A cabinet's electrical units sit on a removable mounting plate. Two uprights hold that plate off the cabinet's 2 mm back wall. Design the upright.

- The plate is 680 mm high and weighs about 50 kg with its units.
- It is fixed by M6 screws from the front, 320 mm above and below its middle, two to each upright.
- Nuts and screw ends stand up to 5 mm out of the plate's back.
- The upright is welded to the back wall. Behind it there is no access once the cabinet hangs.
- Keep the gap between wall and plate below 30 mm.
- 80 a year, indoors.

With no access from behind, the thread has to be in the upright itself. A 40 × 20 × 3 mm S235 tube takes M6 rivet nuts of the kind made for walls of 3 to 5.5 mm. The nut is 15 mm long. From the tube's front face to the inside of its far wall there are 17 mm, so it fits with 2 mm to spare.

Lying flat, the tube holds the plate 20 mm off the wall, clear of the nuts and screw ends. Its 40 mm face gives the thin wall a broad seat and room for welds along both sides.

It is sawn to the plate's 680 mm. Two 9 mm holes, 640 mm apart, go through the front wall only. The ends stay open, so no vent is needed. It is coated after welding, and the nuts are set last.

The part in FreeCAD (millimetres):

```python
"""Backplate rail: the upright, laid along x about its middle, with its front wall towards +z."""

import FreeCAD as App
import Part
from FreeCAD import Vector

RIVET_NUT = {5: (7, 13), 6: (9, 15), 10: (13, 22)}  # flush rivet nuts: hole, length


def grid(width, height, x=0, y=0):
    return [(x + a * width / 2, y + b * height / 2) for a, b in ((-1, -1), (1, -1), (1, 1), (-1, 1))]


LEG, LEG_WALL = 40, 3
BACKPLATE = (1300, 680)
BACKPLATE_GAP = 20
BACKPLATE_SCREWS = grid(1040, 640)


def rounded_bar(length, width, height, radius):
    """Bar along x, about its middle, with its long edges rounded."""
    bar = Part.makeBox(length, width, height, Vector(-length / 2, -width / 2, -height / 2))
    return bar.makeFillet(radius, [e for e in bar.Edges if e.BoundBox.XLength > length / 2])


def box_tube(width, height, wall, length, holes=()):
    """Hollow section EN 10219 along x, about its middle. holes: (place, diameter), through the top wall."""
    tube = rounded_bar(length, width, height, 2 * wall)
    tube = tube.cut(rounded_bar(length, width - 2 * wall, height - 2 * wall, wall))
    for place, d in holes:
        tube = tube.cut(Part.makeCylinder(d / 2, wall + 1, place, Vector(0, 0, -1)))
    return tube


def wall_holes(points, height, d):
    return [(Vector(x, y, height / 2), d) for x, y in points]


result = box_tube(LEG, BACKPLATE_GAP, LEG_WALL, BACKPLATE[1], wall_holes([(z, 0) for y, z in BACKPLATE_SCREWS if y > 0], BACKPLATE_GAP, RIVET_NUT[6][0]))
Part.show(result)
```
